Each rubber motor of a model submarine needs a hook that is also its gearbox's input shaft: three to a boat, six a year, running wet at about 100 rpm.

Measure forward from the aft face of the gearbox's rear plate. Bushes of 4.13 mm bore lie at 0.5 to 6 and 22 to 27.5. A gear is driven by a 1.5 mm cross pin at 11.2. Behind the plate a thrust bearing takes -4 to 0, then an M4 lock nut -9 to -4.

The hook end passes through a 25.4 mm hole at 28 to 36 when the gearbox is fitted. The rubber's tube starts at 90, and the skein is hooked on by hand in the gap before it. The skein's end loop is 7.4 mm thick and wears a soft sleeve's 0.5 mm wall on the hook. It must pull on the shaft's axis, with 67 N and 0.2 N m.

One piece of wire does for both shaft and hook, so no joint has to carry the pull. It is 4 mm bright-drawn 316, which fits the bushes as drawn and stands running wet.

The shank is 41 mm long, from 2 mm behind the nut to just past the front bush. There a 60-degree bend leads the wire aside, and a 270-degree eye of 7.5 mm mean radius brings its centre back onto the axis, so the skein turns without swinging. Inside the sleeve 10 mm remain for the 7.4 mm loop. Outside, the sleeved eye is 20 mm wide and passes the 25.4 mm hole.

The eye's closed side carries the bending: 67 × 7.5 / 6.28 = 80 MPa as in a straight bar, which the tight curve raises by a quarter to 100 MPa at its inside, about 105 MPa with the direct pull, against 400 MPa proof. All bends lie in one plane with one radius. The tail is then threaded M4 and drilled 1.5 mm for the gear's pin.

The model, in CadQuery:

```python
"""Input hook. z runs forward from its tail, which lies 11 mm behind the rear plate's aft face."""

from math import cos, radians, sin
import cadquery as cq

SECTION_L = 200
SEAMS = [SECTION_L * k for k in (1, 2, 3, 4)]
SPIGOT_L = 12
SHAFT_D = 4
SHAFT_PIN_D = 1.5
BUSH_FLANGE = 1
END_PLAY = 0.3
PLATE_T = 5
FRONT_PLATE_Y = SEAMS[0] - SPIGOT_L - PLATE_T
GEAR_FACE_Y = FRONT_PLATE_Y - BUSH_FLANGE - END_PLAY
GEAR_PIN_Z = 10.5
HOOK_R = 7.5
HOOK_CRANK = 60
HOOK_EYE = 270
INPUT_Y = 149
INPUT_SHANK = 41
HOOK_REACH = HOOK_R * (1 + 2 * sin(radians(HOOK_CRANK)))


def cross_hole(z, d):
    return cq.Workplane("YZ", origin=(0, 0, z)).circle(d / 2).extrude(20, both=True)


def hook_path(shank):
    """The shank, the crank and the eye, whose centre lies on the shank's axis."""

    def on_arc(x, z, angle):
        return (x + HOOK_R * cos(radians(angle)), z + HOOK_R * sin(radians(angle)))

    eye_z = shank + HOOK_REACH - HOOK_R
    return (
        cq.Workplane("XZ")
        .lineTo(0, shank)
        .threePointArc(
            on_arc(HOOK_R, shank, 180 - HOOK_CRANK / 2),
            on_arc(HOOK_R, shank, 180 - HOOK_CRANK),
        )
        .threePointArc(
            on_arc(0, eye_z, HOOK_EYE / 2 - HOOK_CRANK),
            on_arc(0, eye_z, HOOK_EYE - HOOK_CRANK),
        )
    )


INPUT_PIN_Z = GEAR_FACE_Y - GEAR_PIN_Z - INPUT_Y
shank = INPUT_SHANK
pin_z = INPUT_PIN_Z

result = (
    cq.Workplane("XY")
    .circle(SHAFT_D / 2)
    .sweep(hook_path(shank))
    .faces("<Z")
    .edges()
    .chamfer(0.3)
    .cut(cross_hole(pin_z, SHAFT_PIN_D))
)
```
